At the root of our drone's wing, a joiner tube hands its bending to the spar through two blocks bonded on the rear of the spar's 3 mm plywood web. They are centred 31 and 369 mm from the root face. Between them the web carries 510 N of shear at limit load, and its narrow edges must pass that into the caps. I want that stretch strengthened from the front.

The caps are 15 mm wide with the web on their centreline. The space between them is 40 mm high at the root and 36.5 mm at 394, with straight edges. The root rib ends at 6 mm and the next full rib begins at 394. A short nose rib at 204 butts against the spar from the front, level with the caps' front edge. Dry inside the wing. Quantity is 60 a year.

The weak link is the glue under the caps. The shear flow is 510/36.5 = 14 N per mm of spar. On the web's 3 mm edge alone that is 4.7 MPa; spread over 9 mm it drops to 1.6 MPa.

So the doubler is 6 mm thick, and that size has a second reason: (15 − 3)/2 = 6, so it fills the space under the caps exactly to their front edge. The nose rib then has a flat face to be glued to.

It runs the whole bay, 388 mm, from the root rib to 0.1 mm short of the next one. That covers both blocks and leaves no step in stiffness between them. The depth tapers with the caps, less 0.05 mm at each edge for glue. I leave out slots and lightening holes. It is birch plywood like the web it is bonded to, so both strain alike, and is laser-cut.

CAD program (CadQuery, mm):

```python
"""Web doubler. Along the joiner, where the root's bending passes through the web as shear.

x runs outboard from the drone's middle, so the wing's root face is x = 226; z runs up from the drone's feet, and y = 0 is the middle of the thickness.
"""

import math
import cadquery as cq

BOND = 0.15  # glue line
SEAM = 0.15  # half the gap between two shells
PLAY = 0.2  # slots and printed seats
THICK_PLY = 6
WING_Z, ROOT_X, TIP_X, ROOT_CHORD, TIP_CHORD, DROOP = 280, 226, 1730, 340, 240, 0.8  # each wing falls toward its tip
SPAR_Y, SPAR_SHARE, WING_THICKNESS, WING_CAMBER, SKIN = 672, 0.3, 0.14, 0.02, 0.5
CAP = (15, 3)
RIB_X = [ROOT_X, 414, 443, 620, 800, 975, 1160, 1350, 1530, 1712]


def around(middle, size):
    return middle - size / 2, middle + size / 2


def drop(x):
    return (x - ROOT_X) * math.tan(math.radians(DROOP))


def level_foil(x):
    """Leading edge, height, chord, thickness and camber at a station of the wing, before it droops."""
    chord = ROOT_CHORD + (TIP_CHORD - ROOT_CHORD) * (x - ROOT_X) / (TIP_X - ROOT_X)
    return SPAR_Y - SPAR_SHARE * chord, WING_Z, chord, WING_THICKNESS, WING_CAMBER


def wing_foil(x):
    nose, level, *shape = level_foil(x)
    return nose, level - drop(x), *shape


def foil_point(foil, u, side, inset=0.0, edge=SKIN + SEAM):
    """(y, z) at the share u of the chord on a NACA four-digit section with a blunt trailing edge."""
    nose, level, chord, thickness, camber = foil

    def rise(u):
        half = 5 * thickness * (0.2969 * u ** 0.5 - 0.126 * u - 0.3516 * u ** 2 + 0.2843 * u ** 3 - 0.1036 * u ** 4)
        middle = camber * (u * (0.8 - u) / 0.16 if u < 0.4 else (0.2 + 0.8 * u - u * u) / 0.36)
        return chord * (middle + side * half) + side * edge * u

    slope = math.atan2(side * (rise(u + 1e-6) - rise(u)), 1e-6 * chord) if u else math.pi / 2
    return nose + u * chord + inset * math.sin(slope), level + rise(u) - side * inset * math.cos(slope)


def height(foil, y, side, inset=0.0):
    u = (y - foil[0]) / foil[2]
    return foil_point(foil, u + (y - foil_point(foil, u, side, inset)[0]) / foil[2], side, inset)[1]


def cap_face(x, side):
    """The outer face of a spar cap: a straight line from root to tip, a glue line under the skin."""
    ends = [side * min(side * height(wing_foil(e), y, side, SKIN + BOND) for y in around(SPAR_Y, CAP[0])) for e in (ROOT_X, TIP_X)]
    return ends[0] + (ends[1] - ends[0]) * (x - ROOT_X) / (TIP_X - ROOT_X)


SPAR_X = (ROOT_X + THICK_PLY + 0.1, RIB_X[-1] - 0.1)


def web_blank(last):
    edge = lambda x, side: (x, cap_face(x, side) - side * (CAP[1] + 0.05))
    return [edge(SPAR_X[0], -1), edge(last, -1), edge(last, 1), edge(SPAR_X[0], 1)]


doubler = (
    cq.Workplane("XZ")
    .polyline(web_blank(RIB_X[3] - PLAY / 2))
    .close()
    .extrude(THICK_PLY / 2, both=True)
)

result = doubler
```
